- Closes one end of a linear carriage and guides the outside of two ball turns.
- Datum: the screw's axis. Inboard lies a flat guide with half spools, 1.85 radius and 3.4 wide, 9.9 either side and 3.5 below the axis. Balls of 2 mm run round them on a 1.9 radius.
- The balls arrive from raceways of about 1 mm radius in the rail's walls, centred 11.8 either side. The walls are 24.2 apart, and the balls must be lifted out of them. The rail's floor lies 8.5 below the axis, and the load sits on the carriage 6.5 above it.
- Outboard: a rubber wiper 1.2 thick with 4.6 holes, then a steel plate. Two M2 screws, 8 either side and 3 above the axis, hold the stack at 0.06 N m and must not squeeze the rubber.
- A 0.4 wire runs along each raceway, level with it and 13.15 from the axis. Its end is bent inward, to 10.85, and trapped under the wiper.
- Grease from the 8 mm screw should reach both turns.
- 6,000 a year.

Acetal slides well against steel balls, and one moulding can hold all these functions. The cap is 4 thick, because the turn's channel reaches 3.05 deep and leaves about 0.95 behind it. Pockets from the outer face leave about 1 mm in four more places. Between each M2 screw and the central hole the cap stays solid, up to 3.9 across and 4 deep, and it will sink there: by about 0.08, as acetal shrinks some 2%. Rubber covers that face, so this can stay.

A small lip on each side, up to 1.7 across, reaches into the rail's raceway and lifts the balls into the turn.

Two bosses, 4.4 across and 1.2 high, pass through the wiper and take the screws' load. Each screw pulls about 150 N (T/0.2d), which is 14 MPa on the boss; that is why the torque is low.

Beds 0.3 deep hold the 0.4 wire, which stands 0.1 proud so that the rubber pinches it. A channel 1.5 wide and 0.5 deep leads grease from the screw to both turns. Sides and holes have 1 degree of draft.

CAD program (CadQuery, mm):

```python
"""Return cap.

x runs across the rail, y up from its base and z outboard from the guide's face; the screw's axis is at y = 13.5.
Names that end in _Y and _Z give places along x and y here."""

from math import radians, tan
import cadquery as cq

ROOT_R = 0.5
RACE_Y, RACE_Z = 11.8, 10
RETURN_Y, RETURN_D = 8, 2.3
RACES = [(-RACE_Y, RACE_Z), (RACE_Y, RACE_Z)]
TURN_R, TURN_Y = (RACE_Y - RETURN_Y) / 2, (RACE_Y + RETURN_Y) / 2
WIRE_D = 0.4
WIRE_Y = 13.15
WIRE_LEG = 2.3
WIRE_SINK = 0.3
AXIS_Z = 13.5
BLOCK_W = 23
BLOCK_BOTTOM = 6
END_TOP, END_HOLE, END_CORNER = 19.5, 9, 1  # outline of caps, guides and wipers
CAP_HOLES = [(-8, 16.5), (8, 16.5)]
GUIDE_T = 1
CAP_T = 4
WIPER_T = 1.2
SPOOL_W = 3.4
LIP_D = 1.7
CAP_BOSS = 4.4
CAP_POCKETS, CAP_POCKET_W = [(8, 13.3, 4.6), (4.3, 7.9, 3)], 1.8
DRAFT = 1
CORE_DRAFT = 2.5
CLEAR = {2: 2.4, 2.5: 2.9, 3: 3.4}


def slope(angle):
    return tan(radians(angle))


def rounded_rect(width, height, radius):
    return cq.Sketch().rect(width, height).vertices().fillet(radius)


def cones(bottom_r, top_r, places):
    """Drafted round pins through the thickness of the cap."""
    pin = cq.Solid.makeCone(bottom_r, top_r, CAP_T)
    return cq.Workplane("XY").pushPoints(places).eachpoint(lambda loc: pin.moved(loc), True)


def cores(places, length, depth):
    """Drafted pockets with rounded floors, which thin some of the solid areas."""
    return (
        cq.Workplane("XY", origin=(0, 0, CAP_T))
        .pushPoints(places)
        .placeSketch(rounded_rect(length, CAP_POCKET_W, 0.8))
        .extrude(-depth, taper=CORE_DRAFT)
        .faces("<Z")
        .edges()
        .fillet(ROOT_R)
    )


cap = (
    cq.Workplane("XY", origin=(0, (BLOCK_BOTTOM + END_TOP) / 2, CAP_T))
    .placeSketch(rounded_rect(BLOCK_W, END_TOP - BLOCK_BOTTOM, END_CORNER))
    .extrude(-CAP_T, taper=DRAFT)
)
lean = CAP_T * slope(DRAFT)

# lips that scoop the balls out of the rail's raceways
cap = cap.union(cones(LIP_D / 2 - lean, LIP_D / 2, RACES))

for d, places in ((END_HOLE, [(0, AXIS_Z)]), (CLEAR[2], CAP_HOLES)):
    cap = cap.cut(cones(d / 2 + lean, d / 2, places))

cap = cap.cut(
    cq.Workplane("XZ", origin=(0, RACE_Z, 0))
    .pushPoints([(-TURN_Y, 0), (TURN_Y, 0)])
    .circle(TURN_R + 0.05)
    .extrude((SPOOL_W + 0.1) / 2, both=True)
)
for y in (-TURN_Y, TURN_Y):
    turn = cq.Solid.makeTorus(TURN_R, RETURN_D / 2, cq.Vector(y, RACE_Z, 0), cq.Vector(0, -1, 0))
    cap = cap.cut(cq.Workplane(obj=turn))

# grease channel from the screw to both turns
cap = cap.cut(
    cq.Workplane("XY", origin=(0, RACE_Z, 0))
    .box(2 * TURN_Y, 1.5, 0.5, centered=(True, True, False))
)

# beds of the retainer wires
cap = cap.cut(
    cq.Workplane("XY", origin=(0, RACE_Z, CAP_T))
    .pushPoints([(-WIRE_Y, 0), (WIRE_Y, 0)])
    .rect(2 * WIRE_LEG + 0.2, WIRE_D + 0.1)
    .extrude(-WIRE_SINK)
)

for y, z, length in CAP_POCKETS:
    cap = cap.cut(cores([(-y, z), (y, z)], length, CAP_T - GUIDE_T))

# bosses through the wiper, so that the screws don't clamp rubber
cap = cap.union(
    cq.Workplane("XY", origin=(0, 0, CAP_T))
    .pushPoints(CAP_HOLES)
    .circle(CAP_BOSS / 2)
    .circle(CLEAR[2] / 2)
    .extrude(WIPER_T)
)

result = cap
```
